In a paint gun the trigger opens the air valve by pushing on this part. Measured forward from the valve's seat, it starts in a plastic poppet, in a 2.6 mm blind hole whose floor lies 4.15 mm behind the seat; it runs through 2.7 mm guides between 9 and 23.5 mm, with a 2.5 x 1 mm O-ring at 12 mm, and ends short of the trigger, which rests at 35.9 mm and must have about 0.5 mm of free play so that the valve can shut. It slides about 6 mm against 15 N while the trigger's face tilts by 11 degrees, and an 80 N tug can bring 116 N on its end once the poppet has bottomed. Air may carry water, and the yearly number is 60,000.

An O-ring rubs on this stem at every pull and the air is damp, so I choose 304 stainless wire, ground to 2.54 mm. That gives the O-ring a smooth surface and leaves 0.16 mm of play in the guides.

The rear 4.5 mm are upset to 2.7 mm and knurled, and bite into the poppet's 2.6 mm hole. Thrust goes into the floor of the hole, so the press fit only has to keep the two together. The whole stem is 39.5 mm long and ends 35.35 mm ahead of the seat, which leaves the free play.

The tip narrows to 1.2 mm over its last 0.5 mm. As the trigger tilts, contact therefore stays within 0.6 mm of the axis. The stem is still pushed sideways, because the trigger's face leans: about 4 degrees at rest, 15 at full pull and 16 once the poppet has bottomed. Without friction that is up to 0.3 of the thrust, or about 4 N in use and 35 N in the tug. The tip then stands 5 mm ahead of the guides, so 35 N bends the 2.54 mm rod with about 110 MPa, which 304 bears. Spread over the small end face, 116 N is about 100 MPa, which 304 bears; since the tilted trigger meets its edge first, that edge may flatten a little.

CAD program (FreeCAD, mm):

```python
"""Valve stem, along +z toward the trigger; z = 0 is its rear end, 4.15 mm behind the valve's seat."""

import FreeCAD as App
import Part
from FreeCAD import Vector

ROD_D = 2.54
END_D, END_LENGTH, END_EDGE = 2.7, 4.5, 0.2  # the thick end is knurled, and bites into the poppet
ROD_LENGTH = 34.5
TIP_D, TIP_LENGTH = 1.2, 0.5  # the tip stands clear of the released trigger, so that the poppet seats

step = (END_D - ROD_D) / 2
shoulder = END_LENGTH + ROD_LENGTH

# The turned outline, chamfered where a diameter stands over its neighbour.
outline = Part.makePolygon([
    Vector(0, 0, 0),
    Vector(END_D / 2 - END_EDGE, 0, 0),
    Vector(END_D / 2, 0, END_EDGE),
    Vector(END_D / 2, 0, END_LENGTH - step),
    Vector(ROD_D / 2, 0, END_LENGTH),
    Vector(ROD_D / 2, 0, shoulder),
    Vector(TIP_D / 2, 0, shoulder + TIP_LENGTH),
    Vector(0, 0, shoulder + TIP_LENGTH),
    Vector(0, 0, 0),
])
result = Part.Face(outline).revolve(Vector(0, 0, 0), Vector(0, 0, 1), 360)

Part.show(result)
```
